- Job: the wall that closes the front half of a drone's body between two flat plates 33 mm apart, against dust and splashes. It carries no flight load.
- Datum: body centre, x to the side, y aft, z up from the lower plate.
- Plate edge, mirrored in x: (41, -169), (107.4, -145.5), (123.9, -117), (111, -96), (106, -42), (121, -35), (121, 4), corners of radius 4 mm. The wall follows it.
- Spacers, 6 mm across, at (0, -162), (±50, -158) and (±101.5, -71), can locate it.
- Two 20 mm arm tubes leave through it at z 16.5, through (±110, -128), pointing 30 degrees forward of sideways.
- The rear wall ends at y -4.85, but below z 12.85 it reaches forward to y -13.85.
- Clamps inside come within 2.2 mm of the plate edge.
- 40 a year.

The wall only has to keep dirt out and stay put, so it should be thin and need no screws of its own. At 40 a year this long, cornered shape is sintered from PA12 powder, without a mould.

It is 1.8 mm thick, which leaves 0.4 mm to the nearest clamp. It is 32.6 mm high, 0.4 mm less than the space between the plates. Sintering is true to about 0.3 mm at this height: a wall drawn at the full 33 mm could come out at 33.3 mm, keep the upper plate off the spacers and take load. This one comes out at 32.9 mm at most. It stands on the lower plate, and the upper one keeps it from lifting out. The slit under the upper plate is 0.4 mm, and 0.7 mm at worst. It holds back splashes and grit; the finest dust can pass, as it can through the 0.3 mm gaps at the arms and the rear joint. Ten eyes, two at each spacer and 4 mm high, slip over the spacers with 0.15 mm of play all round and stop the wall from sliding.

The arm holes are 20.6 mm, so a tube never rests on the nylon. At the rear the upper part laps 8.7 mm over the other wall's step with a 0.3 mm gap. The joint has no straight slit from plate to plate, and printing tolerance doesn't jam it.

The part in build123d (millimetres):

```python
"""Front band."""

import math
from build123d import *

PANEL_HOLE = 12.2
BAY = 33
BAND_WALL, BAND_EYE, BAND_EYE_HIGH, BAND_END_Y = 1.8, 12.6, 4, 143
BAND_HIGH = BAY - 0.4  # a wall that sinters 0.3 mm tall still clears the upper plate
BAND_SEAM_Y, BAND_STEP, BAND_GAP = -5, (9, 13), 0.3
SPACER_D = 6
FRONT_ARM, REAR_ARM = ((110, -128), -30, 168), ((87.5, 94.5), 45, 161)
ARM_D = 20
SERVICE_X = -12


def both_sides(half):
    """A closed outline from the corners of its +x half."""
    return [*half, *[(-x, y) for x, y in reversed(half) if x]]


def outline(corners, radius=0, plane=Plane.XY):
    with BuildSketch(plane) as sketch:
        Polygon(*corners, align=None)
        if radius:
            fillet(sketch.vertices(), radius)
    return sketch.sketch


def mirrored(points):
    return [(side * x, y) for side in (-1, 1) for x, y in points]


def on_arm(arm, along, across):
    (x, y), angle, _ = arm
    c, s = math.cos(math.radians(angle)), math.sin(math.radians(angle))
    return x + along * c - across * s, y + along * s + across * c


def arm_root(arm, side):
    (x, y), angle, _ = arm
    return Location((side * x, y, 0), (0, 0, angle if side > 0 else 180 - angle))


ARMS = [(FRONT_ARM, -1), (FRONT_ARM, 1), (REAR_ARM, 1), (REAR_ARM, -1)]
ROOTS = [arm_root(arm, side) for arm, side in ARMS]
SPACERS = [(0, -162), *mirrored([(50, -158), (101.5, -71), (91, 44), (36, 122)])]
BODY_CORNERS = both_sides([
    (41, -169), on_arm(FRONT_ARM, 6.5, -16.5), on_arm(FRONT_ARM, 6.5, 16.5), (111, -96), (106, -42), (121, -35), (121, 4),
    (97, 14), (98, 64), on_arm(REAR_ARM, 6.5, -16.5), on_arm(REAR_ARM, 6.5, 16.5), (56, 111), (26, BAND_END_Y)])
BODY_CORNER_R = 4


def body_outline():
    return outline(BODY_CORNERS, BODY_CORNER_R)


front = True

(step, high), far, gap = BAND_STEP, -200 if front else 200, -BAND_GAP / 2 if front else BAND_GAP / 2
upper, lower = BAND_SEAM_Y + gap, BAND_SEAM_Y - step + gap
share = [(far, 0), (lower, 0), (lower, high - gap), (upper, high - gap), (upper, BAY), (far, BAY)]
with BuildPart() as wall:
    with BuildSketch():
        add(body_outline())
        offset(amount=-BAND_WALL)
    inner = extrude(amount=BAY, mode=Mode.PRIVATE)
    extrude(body_outline(), BAND_HIGH)
    add(inner, mode=Mode.SUBTRACT)
    with BuildSketch(Plane.XY, Plane.XY.offset(BAND_HIGH - BAND_EYE_HIGH)):
        with Locations(*SPACERS):
            Circle(BAND_EYE / 2)
            Circle(SPACER_D / 2 + 0.15, mode=Mode.SUBTRACT)
    extrude(amount=BAND_EYE_HIGH)
    with Locations(*[root * Pos(6, 0, BAY / 2) * Rot(0, 90, 0) for root in ROOTS]):
        Cylinder(ARM_D / 2 + 0.3, 10, mode=Mode.SUBTRACT)
    with Locations(Location((SERVICE_X, BAND_END_Y, BAY / 2), (90, 0, 0))):
        Cylinder(PANEL_HOLE / 2, 10, mode=Mode.SUBTRACT)  # USB socket, in the rear half that the next line cuts away
    extrude(outline(share, plane=Plane.YZ), 200, both=True, mode=Mode.INTERSECT)

result = wall.part
```
